There is a greasing window in the front of our shear's slide, and it needs a lid. The window is 28 mm wide and 22 mm high and opens straight onto the gear teeth behind. Taking its centre as datum, the slide has four M3 threads at ±23.5 mm across and ±16 mm up and down, for countersunk screws. The face round them is ground flat. The slide ends 31.7 mm above the centre, and a bracket starts 65.8 mm below it.

The lid rides up and down with the slide, 13 mm each way. It carries no load beyond a knock from a hand or a piece of sheet, but it must keep grease in and fingers out, and come off with a hex key for greasing. It faces the user, so it should look tidy. We need 1,000 a year.

A flat plate is enough, since the slide's face is flat and the lid only has to cover a hole. I laser cut it from DC01 sheet and countersink it.

The thickness is 3 mm. An M3 countersunk head is 1.9 mm deep, so it sinks fully and still leaves metal under it. Sheet of 1.5 mm would do for the knocks, but the heads would then reach into the slide. The outline is 59 × 43 mm, which puts 6 mm beyond the screw centres at the sides and 5.5 mm above and below. It overlaps the window by at least 10 mm all round, enough to hold grease without a gasket.

The corners have a 5 mm radius, as hands pass close to them. After tumbling to take off the laser's edge, it gets black powder coating.

CAD program (build123d, mm):

```python
"""Gear cover."""

from build123d import *

CLEAR = {3: 3.4, 5: 5.5, 8: 8.4}
SUNK_HEAD = 2.24  # ISO 10642 head, in diameters
LID_W = 59
LID_H = 43
LID_T = 3
LID_R = 5
LID_PITCH = (47, 32)


def corners(pitch):
    return [(a * pitch[0] / 2, b * pitch[1] / 2) for a, b in ((-1, -1), (1, -1), (1, 1), (-1, 1))]


with BuildPart() as lid:
    with BuildSketch():
        RectangleRounded(LID_W, LID_H, LID_R)
    extrude(amount=LID_T)
    with Locations([(u, v, LID_T) for u, v in corners(LID_PITCH)]):
        CounterSinkHole(CLEAR[3] / 2, 1.5 * SUNK_HEAD, counter_sink_angle=90)

result = lid.part
```
